A vacuum wafer robot has its drive housing hung under a chamber floor. This piece closes the top of the housing's frame and joins it to the seal neck above. Positions are x, y in mm from the main axis, with the front at −y.

- Neck: Ø97.96 spigot; foot with four Ø6.6 holes on Ø112, the first at 70°. It must stand within 0.3 mm of the drive's axis, with no hand-fitting.
- Two uprights: M5 threads at (−55, ±100) and (41, ±100), Ø5 dowels at (−7, ±100).
- Four posts: M5 threads at (−160.5, ±36) and (99.5, ±46).
- Board tray underneath: M5 nuts at (−132, ±66) and (−82, ±66).
- Cable grommet, Ø12, at (−20, 78).
- Covers end flush under the rim: corners (−97, ±110), (64, ±110), (108, ±55), (−169, ±55).
- Load: under 45 kg hanging, and up to 145 N m about the axis when the arm's turn hits its end stop.
- Air side, 15 to 50 °C; 150 a year.

The neck has to land on the drive's axis without adjustment, so the bore and the dowel holes matter most. I mill them in one plate of 6061-T6, which is light and stiff, and anodise it.

The bore is Ø98, 0.04 mm over the spigot, with a 0.5 mm lead-in because the neck is lowered in from above. The front dowel gets a reamed Ø5.02 hole. The rear one gets a slot 5.08 mm wide that runs along y: it stops the plate from turning, but lets the distance between the uprights vary a little.

The plate is 10 mm thick, so the neck's four M6 screws get 10 mm of thread in it. The weight is only 45 x 9.81 / 4 = 110 N a screw. The end stop adds 145 / (4 x 0.056) = 650 N sideways, which the clamped foot carries by friction.

Uprights and tray get plain Ø5.5 holes, the posts countersunk ones. The octagonal outline follows the covers.

The part in CadQuery (millimetres):

```python
"""Top plate."""

import math
import cadquery as cq

CLEAR = {3: 3.4, 4: 4.5, 5: 5.5, 6: 6.6, 8: 9}
SLIP = 0.02  # added to the diameter of the reamed dowel hole
LEAD_IN = 0.5
LEFT_X, RIGHT_X, FACE_Y, SIDE_Y = -169, 108, 110, 55
FACE_X = (-97, 64)
OCTAGON = [(FACE_X[0], -FACE_Y), (FACE_X[1], -FACE_Y), (RIGHT_X, -SIDE_Y), (RIGHT_X, SIDE_Y),
           (FACE_X[1], FACE_Y), (FACE_X[0], FACE_Y), (LEFT_X, SIDE_Y), (LEFT_X, -SIDE_Y)]
TOP_T = 10
COVER_T = 1
UPRIGHT_X = -7
UPRIGHT_SCREW_X, UPRIGHT_SCREW_Y = 48, 100
UPRIGHT_SCREWS = [(UPRIGHT_X + i * UPRIGHT_SCREW_X, j * UPRIGHT_SCREW_Y) for j in (-1, 1) for i in (-1, 1)]
FRAME_SLOT_PLAY = 0.08
TOP_DOWELS = [(UPRIGHT_X, j * UPRIGHT_SCREW_Y) for j in (-1, 1)]
POST_W, LEFT_POST_Y, RIGHT_POST_Y = 15, 36, 46
POSTS = [(x, j * y) for x, y in ((LEFT_X + COVER_T + POST_W / 2, LEFT_POST_Y), (RIGHT_X - COVER_T - POST_W / 2, RIGHT_POST_Y)) for j in (-1, 1)]
TRAY_X, TRAY_SCREWS = -107, [(i * 25, j * 66) for i in (-1, 1) for j in (-1, 1)]  # the board tray hangs on these screws of the top plate
GROMMET, GROMMET_HOLE = (-20, 78), 12
NECK_D = 98
FOOT_BOLT_R = 56
FOOT_BOLT_ANGLE = 70


def polar(r, angle):
    return r * math.cos(math.radians(angle)), r * math.sin(math.radians(angle))


def circle_of(r, count, start=0):
    return [polar(r, start + 360 * k / count) for k in range(count)]


FOOT_BOLTS = circle_of(FOOT_BOLT_R, 4, FOOT_BOLT_ANGLE)

plate = (
    cq.Workplane("XY")
    .polyline(OCTAGON).close()
    .extrude(TOP_T)
    .edges("|Z").fillet(2 * COVER_T)
    .faces(">Z").workplane(origin=(0, 0, 0))
    .hole(NECK_D)
    .faces(">Z").edges().chamfer(LEAD_IN)
)

plate = (
    plate.faces(">Z").workplane(origin=(0, 0, 0))
    .pushPoints(FOOT_BOLTS).hole(6)  # M6
    .pushPoints(UPRIGHT_SCREWS + [(TRAY_X + x, y) for x, y in TRAY_SCREWS]).hole(CLEAR[5])
    .pushPoints(POSTS).cskHole(CLEAR[5], 2 * 1.12 * 5, 90)  # for ISO 10642 heads
    .pushPoints([GROMMET]).hole(GROMMET_HOLE)
    .pushPoints(TOP_DOWELS[:1]).hole(5 + SLIP)  # reamed
    # the slot lies along y, so that the dowel only holds across it
    .pushPoints(TOP_DOWELS[1:]).slot2D(5 + 1, 5 + FRAME_SLOT_PLAY, 90).cutThruAll()
)

result = plate
```
